The lower floor of a small robot's trunk carries both hip servos and the posts of the floor above. Datum: the trunk's centre on this part's top face, x sideways, y rearward.

Servos: shafts down at x = ±27.5, y = 5.75. Cases are 22.6 mm fore and aft by 12.2, centred on y = 0. Flanges rest on top, with M2 screws 28 mm apart. Posts: M3, 4.7 mm hexagon, at x = ±27.5, y = ±30.5, screwed from below.

Two battery cells, 18.4 mm in diameter (18.6 at most), lie above, with axes at x = ±9.7. Their full width ends within y = ±34, their narrow tips within ±35.2. A pupil must be able to take them out downward. The hip plates turn beneath, their top faces 8 mm below the datum, with screw heads 1.65 mm high.

Each servo can put in 0.18 N m about its shaft, and 0.094 N m of roll when the robot stands on one leg. The whole trunk may be 150 mm wide and 120 deep. 2,000 a year, for classrooms.

Everything here is a hole in a flat floor, so I cut it by laser from 3 mm extruded acrylic. That leaves 5 mm above the hip plates for two layers of low screw heads.

The cells span 2 x (9.7 + 9.2) = 37.8 mm. An opening of 38 x 74 mm with 3 mm corners lets them drop straight through; cells of 18.6 mm just fill its width and are eased inward, one at a time. It also sets the weak spot: between the opening and each servo window only 2.1 mm of acrylic is left, over 23 mm. The flange screws sit beyond the ends of that strip, with broad material to either side, and take the servo's torque at 0.18 / 0.028 = 6.4 N each.

The windows are 23.1 x 12.8 mm, a little over the case. The outline is a 92 mm disc, which leaves 3.3 mm outside the post holes, with flats 84 mm apart at the sides. They leave 8 mm beside the windows.

The model, in build123d:

```python
"""Lower deck. Its underside lies at z = 0, so the brief's datum, on the top face, is at z = 3."""

from build123d import *

RIGHT, LEFT = -1, 1
SIDES = (RIGHT, LEFT)
T = 3
M3_HOLE = 3.2
M2_HOLE = 2.2
INNER_R = 0.25
FLANGE_SCREWS = 28
WINDOW_L, WINDOW_W = 23.1, 12.8
HIP_X = 27.5
DECK_D, LOWER_FLATS = 92, 84
OPENING_W, OPENING_L, OPENING_R = 38, 74, 3  # the cells drop straight through it
POST_Y = 30.5
POSTS = [(s * HIP_X, y) for s in SIDES for y in (-POST_Y, POST_Y)]


def servo_cutout():
    """Window and screw holes for an MG90S, long in x."""
    with BuildSketch(mode=Mode.PRIVATE) as cutout:
        RectangleRounded(WINDOW_L, WINDOW_W, 2 * INNER_R)
        with GridLocations(FLANGE_SCREWS, 0, 2, 1):
            Circle(M2_HOLE / 2)
    return cutout.sketch


with BuildPart() as deck:
    with BuildSketch():
        Circle(DECK_D / 2)
        Rectangle(LOWER_FLATS, 2 * DECK_D, mode=Mode.INTERSECT)
        RectangleRounded(OPENING_W, OPENING_L, OPENING_R, mode=Mode.SUBTRACT)
        with GridLocations(2 * HIP_X, 0, 2, 1):
            add(servo_cutout(), rotation=90, mode=Mode.SUBTRACT)
        with Locations(*POSTS):
            Circle(M3_HOLE / 2, mode=Mode.SUBTRACT)
    extrude(amount=T)

result = deck.part
```
